A laser scanner's data is only as good as the alignment of its inertial unit. This part carries that unit and a satellite board on the scanner's back.

Datum: the centre of the back face, which is 152 x 127 mm; x across.
- Two 3 mm dowels at x ±68, whose spacing may be off by 0.18 mm.
- M4 threads at x ±58, y ±48.
- Satellite board: 67 x 60 mm at x -28, with M3 threads in its base at y ±24.
- Inertial unit: 43 x 47 mm at x 40, with M3 threads at y ±17.5.
- A cover, fixed by four M3 standoffs at x ±38, y ±54, comes off without disturbing the units.
- A 3.6 mm lead passes through to the scanner at x -18, y -46.
- Removed and refitted, the part must return to within 0.02 degrees in its own plane.
- 40 a year.

Alignment comes first, so the plate sits metal on metal on the scanner. I use 2.5 mm 6061, laser-cut to 150 x 120 mm, then drilled and reamed where it must be accurate. The dowel slot is milled, since a reamer can't cut it.

The dowel beside the inertial unit gets a reamed 3.03 mm hole. The other gets a slot, 3.03 x 4 mm, that points at the first. It allows 0.5 mm either way for spacing, against 0.18 of scatter. Rotation is held to 0.03 / 136 rad = 0.013 degrees either way, so two fittings can differ by 0.025: over the limit, unless the plate is turned the same way each time.

The units' screws are countersunk from the scanner's side, so their heads lie flush with the seating face. The M4 holes are 4.5 mm, since the dowels do the locating. The cover's standoffs are pressed into 4.2 mm holes, apart from the units' screws. Two slots, 56 x 18 mm, save mass, and one passes the lead.

The model, in CadQuery:

```python
"""Position plate. Dowelled and screwed to the scanner, metal on metal: it keeps the inertial unit's alignment when the cover comes off."""

import cadquery as cq

DOWEL_SLIP = 3.03
DOWEL_SLOT_LONG = 4  # one dowel of each pair slips into a slot that points at the other
SCANNER_CORNER = 22
BACK_SCREWS = (116, 96)
BACK_PLATE_THICK = 2.5
BACK_SIZE = (150, 120)
BACK_DOWELS = 68
BACK_SLOT = (56, 18)
BACK_COVER_SCREWS = (76, 108)
APX_AT, APX_SIZE, IMU_AT, IMU_SIZE = (-28, 0), (67, 60, 15), (40, 0), (43, 47, 22)
CLEAR = {3: 3.4, 4: 4.5, 5: 5.5, 6: 6.6}
HEADS = {
    "ISO4762": {3: (5.5, 3, 2.5), 4: (7, 4, 3)},
    "ISO7380": {3: (5.7, 1.65, 2), 4: (7.6, 2.2, 2.5), 5: (9.5, 2.75, 3), 6: (10.5, 3.3, 4)},
    "ISO10642": {3: (6.72, 1.86, 2), 4: (8.96, 2.48, 2.5), 6: (13.44, 3.72, 4)},
}
STANDOFF_D = 4.2  # holes that the cover's standoffs are pressed into


def corners(size, at=(0, 0)):
    return [(at[0] + sx * size[0] / 2, at[1] + sy * size[1] / 2) for sx in (-1, 1) for sy in (-1, 1)]


def pair(at, dx=0, dy=0):
    return [(at[0] + s * dx, at[1] + s * dy) for s in (-1, 1)]


BACK_DOWEL_POINTS, BACK_COVER_POINTS = pair((0, 0), BACK_DOWELS), corners(BACK_COVER_SCREWS)
POSITION_POINTS = pair(APX_AT, dy=APX_SIZE[1] / 2 - 6) + pair(IMU_AT, dy=IMU_SIZE[1] / 2 - 6)

dowel_slot, dowel_hole = BACK_DOWEL_POINTS

result = (
    cq.Workplane("XY")
    .box(*BACK_SIZE, BACK_PLATE_THICK, centered=(True, True, False))
    .edges("|Z")
    .fillet(SCANNER_CORNER + 6)
    .faces(">Z")
    .workplane(origin=(0, 0, 0))
    .pushPoints(pair((0, 0), dy=BACK_SIZE[1] / 2 - 17))
    .slot2D(*BACK_SLOT)
    .cutThruAll()
    .pushPoints(corners(BACK_SCREWS))
    .hole(CLEAR[4])
    .pushPoints([dowel_hole])
    .hole(DOWEL_SLIP)
    .pushPoints([dowel_slot])
    .slot2D(DOWEL_SLOT_LONG, DOWEL_SLIP)
    .cutThruAll()
    .pushPoints(BACK_COVER_POINTS)
    .hole(STANDOFF_D)
    .faces("<Z")
    .workplane(origin=(0, 0, 0))
    .pushPoints(POSITION_POINTS)
    .cskHole(CLEAR[3], HEADS["ISO10642"][3][0], 90)
)
```
